- Push key for a wheelchair's hand control. It passes a finger's push to a small switch on a circuit board, and springs back.
- Datum: the board's face, on the switch's axis.
- Switch: its stem ends no higher than 5.2 mm above the board.
- Case wall: from 7.2 to 9.2 mm above the board, with a round opening of 15.6 mm.
- The key must stay in place without glue or screws, and can't fall out through the opening.
- Free room round the axis: 12 mm radius.
- It must be found by touch, and is held down for about 20 s at a time.
- Wet or greasy fingers, cleaning agents.
- 1,800 a year.

Silicone gives the spring, the soft touch and the resistance to cleaning agents in one piece, so the key needs no separate return spring. It is pressed in a heated mould.

A round skirt stands on the board about the switch. It is 22 mm across and 7.2 mm high, just the gap under the case. Being wider than the 15.6 mm opening, it is trapped when the case closes.

The crown is 15 mm across, 0.3 mm clear of the opening all round, and stands 1.8 mm proud with a bevelled edge, so a finger finds it. Inside, a boss about 5 mm wide comes down to 5.2 mm above the board and meets the switch's stem in the middle, even when the crown is pushed at its edge.

Crown and skirt are joined by a web 0.5 mm thick and 2.1 mm wide, which bends when the key is pushed. By a rough sum for silicone of 2 MPa, the 0.25 mm travel of a common switch then takes less than 1 N on top of the switch's own force. That is why the skirt is so wide, 19.2 mm inside at the web. A 19 mm skirt would leave a web only 0.4 mm wide; 1 mm thick, it could hardly bend, the skirt would have to squash instead, and the key would take about 4 N, too much to hold for 20 s. At 11 mm from the axis, the skirt still keeps within the 12 mm radius.

CAD program (OpenSCAD, mm):

```openscad
// Button. A silicone key: its skirt stands on the board round the switch, and its crown comes through the case.

$fn = 96;

PCB_T = 1.6;
PENDANT_T = 10;
PENDANT_WALL = 2;
BUTTON_D = 15;

under = PENDANT_T - PENDANT_WALL - PCB_T / 2;
r = BUTTON_D / 2;

// the web between crown and skirt, 0.5 thick and 2.1 wide, bends when the key is pushed
rotate_extrude()
    polygon([
        [r + 2.3, 0],
        [r + 3.5, 0],
        [r + 3.3, under],
        [r, under],
        [r - 0.2, under + 3],
        [r - 2, under + 3.8],
        [0, under + 3.8],
        [0, 5.2],
        [2.5, 5.2],
        [3, under - 0.5],
        [r + 2.1, under - 0.5]
    ]);
```
